A camera gimbal on a drone has two equal direct drives, for pan and for roll. This is their housing; 100 a year.

Datum: the shaft's output face, z into the drive.
- Two 6800 bearings (10 x 19 x 5) start at z = 5.5 and 14.5. Their outer rings must sit tight and in line.
- Motor stator: 50 mm across, from z = 25 to 33, bonded in. Its windings reach z = 21 and 37.
- A lid closes the drive at z = 40.5, with four M2.5 screws 28.5 mm from the axis, at 45 degrees.
- The shaft's flange, 30 across, ends at z = 5. In the pan drive a 2.5 mm pin in it, 12.4 from the axis, reaches z = 7.5. It must be stopped 165 degrees to each side of the 45 degree line. The roll drive's flange has two such pins instead, 123 degrees to each side of that line, and must be stopped after 42 degrees each way.
- Load: 1.1 kg hangs 73 mm beyond the output face, at up to 3 g.

The overhung camera sets the need for alignment. 1.1 x 29.4 N at 85 mm from the middle of the bearings is 2.8 N m, and over their 9 mm spacing that is about 310 N on each. Both seats are therefore cut in one chucking, 0.01 mm under the bearing's size, with a rib of 16.5 mm bore between them.

The housing is turned from 6061 in two diameters. A 31 mm neck holds the bearings, and a 54 mm cup holds the stator with a wall of about 2 mm. The cup's floor lies at z = 20, 1 mm clear of the windings. Such a thin wall can't take the lid's screws, so four small lobes at the rim carry the threads.

The stop is a curved groove in the neck's face, 3 mm wide and 3 deep. It runs most of the way round, between the bearing's seat and the outside, so it adds no length.

CAD program (CadQuery, mm):

```python
"""Drive housing."""

import math
import cadquery as cq

LEAD = 0.4  # lead-in chamfer of seats and journals
CORNER_R = {4: 2.2, 6: 3.2, 8: 4.2, 12: 6.5}  # inside corners, by the cutter that leaves them


def ring(r, count, start=0):
    return [(r * math.cos(a), r * math.sin(a)) for a in (math.radians(start + 360 * k / count) for k in range(count))]


DRIVE_L, DRIVE_D, DRIVE_NECK_D, DRIVE_NECK, DRIVE_FLOOR = 40.5, 54, 31, (5.5, 18), 20
LOBE_AT, LOBE_R, LOBE_H = 28.5, 3, 6
DRIVE_LOBES = ring(LOBE_AT, 4, 45)
BEARING_6800 = (10, 12.9, 19, 5)  # bore, inner ring, outside, width
SEAT_FIT = -0.01
DRIVE_BEARING_Z, DRIVE_RIB_D = (5.5, 14.5), 16.5
TORQUE_MOTOR = (50, 8, 35, 26, 4, 2, 18, 20)
STACK_Z = 25
STOP_PIN, STOP_R, STOP_ANGLE, STOP_GROOVE = (2.5, 6), 12.4, 45, (3, 3)
PAN_STOP = 165


def spin(outline):
    """Revolves an outline of (radius, place along the axis)."""
    return cq.Workplane("XZ").polyline(outline).close().revolve(360, (0, 0), (0, 1))


HOUSING_OUTSIDE = [
    (DRIVE_NECK_D / 2 - LEAD, DRIVE_NECK[0]), (DRIVE_NECK_D / 2, DRIVE_NECK[0] + LEAD), (DRIVE_NECK_D / 2, DRIVE_NECK[1]),
    (DRIVE_D / 2 - 1, DRIVE_NECK[1]), (DRIVE_D / 2, DRIVE_NECK[1] + 1),
    (DRIVE_D / 2, DRIVE_L)]
SEAT_R = (BEARING_6800[2] + SEAT_FIT) / 2
HOUSING_CUP = [
    (TORQUE_MOTOR[0] / 2 + 0.03 + LEAD, DRIVE_L), (TORQUE_MOTOR[0] / 2 + 0.03, DRIVE_L - LEAD), (TORQUE_MOTOR[0] / 2 + 0.03, STACK_Z),
    (TORQUE_MOTOR[0] / 2 - 0.7, STACK_Z), (TORQUE_MOTOR[0] / 2 - 0.7, DRIVE_FLOOR),
    (SEAT_R + LEAD, DRIVE_FLOOR), (SEAT_R, DRIVE_FLOOR - LEAD), (SEAT_R, DRIVE_BEARING_Z[1]), (DRIVE_RIB_D / 2, DRIVE_BEARING_Z[1])]
HOUSING_NOSE = [(DRIVE_RIB_D / 2, DRIVE_BEARING_Z[0] + BEARING_6800[3]), (SEAT_R, DRIVE_BEARING_Z[0] + BEARING_6800[3]),
                (SEAT_R, DRIVE_NECK[0] + LEAD), (SEAT_R + LEAD, DRIVE_NECK[0])]


def lobed_plate(z, height):
    """A disc with four lobes, their inside corners rounded by tangent arcs."""
    r, corner = DRIVE_D / 2, CORNER_R[8]
    far, reach = r + corner, LOBE_R + corner  # corner centre from the axis and from the lobe
    swing = math.degrees(math.acos((far**2 + LOBE_AT**2 - reach**2) / (2 * far * LOBE_AT)))

    def on_lobes(start):
        return [(x + (cx - x) * LOBE_R / reach, y + (cy - y) * LOBE_R / reach)
                for (x, y), (cx, cy) in zip(DRIVE_LOBES, ring(far, 4, start))]

    plan = cq.Workplane("XY", origin=(0, 0, z)).moveTo(*ring(r, 4, 45 + swing)[-1])
    for middle, leave, lobe_start, lobe_end, back in zip(
            ring(r, 4), ring(r, 4, 45 - swing), on_lobes(45 - swing), on_lobes(45 + swing), ring(r, 4, 45 + swing)):
        plan = (
            plan.threePointArc(middle, leave)
            .tangentArcPoint(lobe_start, relative=False)
            .tangentArcPoint(lobe_end, relative=False)
            .tangentArcPoint(back, relative=False)
        )
    return plan.close().extrude(height)


def stop_groove(z, middle, travel, depth):
    """The groove in which a stop pin swings by travel to each side of middle."""
    half = travel - math.degrees((STOP_GROOVE[0] - STOP_PIN[0]) / 2 / STOP_R)
    (outer_start,), (outer_middle,), (outer_end,) = (
        ring(STOP_R + STOP_GROOVE[0] / 2, 1, a) for a in (middle - half, middle, middle + half))
    (inner_start,), (inner_middle,), (inner_end,) = (
        ring(STOP_R - STOP_GROOVE[0] / 2, 1, a) for a in (middle - half, middle, middle + half))
    return (
        cq.Workplane("XY", origin=(0, 0, z))
        .moveTo(*outer_start)
        .threePointArc(outer_middle, outer_end)
        .tangentArcPoint(inner_end, relative=False)
        .threePointArc(inner_middle, inner_start)
        .tangentArcPoint(outer_start, relative=False)
        .close()
        .extrude(depth)
    )


# M2.5 threads, right through the lobes
lobe_holes = (
    cq.Workplane("XY", origin=(0, 0, DRIVE_L - LOBE_H))
    .pushPoints(DRIVE_LOBES)
    .circle(2.5 / 2)
    .extrude(LOBE_H)
)

housing = (
    spin([*HOUSING_OUTSIDE, (0, DRIVE_L), (0, DRIVE_NECK[0])])
    .union(lobed_plate(DRIVE_L - LOBE_H, LOBE_H))
    .cut(spin([(0, DRIVE_L), *HOUSING_CUP, *HOUSING_NOSE, (0, DRIVE_NECK[0])]))
    .cut(lobe_holes)
    .cut(stop_groove(DRIVE_NECK[0], STOP_ANGLE, PAN_STOP, STOP_GROOVE[1]))
)

result = housing
```
